Please design the plate that closes the sloping outer side of a welded box leg under a machine bed.

The leg's two side walls stand 138 mm apart inside. Their outer edges start at the floor end of the leg (our datum) and rise 300 mm while running 285 mm outward. There they meet the flat underside of the bed's tube. The plate lies between the walls with its outer face flush with their edges, and it must not keep the walls from seating on the tube. It is welded in first; then the leg is welded under the tube, which closes its top, and painted.

The leg carries up to 9.5 kN; assume that this plate may have to take all of it along the slope. There are four such legs on a machine, and 120 machines a year.

The slope is √(285² + 300²) = 413.8 mm long, but a square-cut plate of that length would strike the tube with its inner upper corner. I cut it to 407 and start it 1 mm up the slope. With 6 mm of thickness, that corner then stands at 408 x 0.725 + 6 x 0.689 = 299.9 mm, just under the tube at 300. Cutting and tacking cannot hold that 0.1 mm, so lay a straightedge across the walls' upper edges before tacking, and slide a plate that touches it down the slope: flush with the floor end, it has 0.8 mm of room. A plain square cut does, and no edge needs a bevel.

The width is the full 138 between the walls, for a fillet along both sides. In 6 mm S235, the whole load along the slope is 9500 / 0.725 = 13.1 kN over 828 mm², or 16 MPa.

Once the leg is welded to the tube its top is closed, so the plate carries a 6 mm hole in its middle that lets hot air out during welding. The laser cuts outline and vent together.

The model, in FreeCAD:

```python
"""Leg slope. Lies flat on its outer face, centred on the vent, with y along the slope."""

import FreeCAD as App
import Part
from FreeCAD import Vector

BED_L = 3600
BED_TUBE = (150, 250, 4)
LEG_H = 300
LEG_OUT = 1515
LEG_T = 6

LEG_INSIDE = BED_TUBE[0] - 2 * LEG_T
LEG_SLOPE = Vector(0, BED_L / 2 - LEG_OUT, LEG_H)
LEG_SLOPE_L = round(LEG_SLOPE.Length) - LEG_T - 1

slope = Part.makeBox(LEG_INSIDE, LEG_SLOPE_L, LEG_T, Vector(-LEG_INSIDE / 2, -LEG_SLOPE_L / 2, 0))
slope = slope.cut(Part.makeCylinder(6 / 2, LEG_T + 2, Vector(0, 0, -1)))  # vent for welding

result = slope
Part.show(result)
```
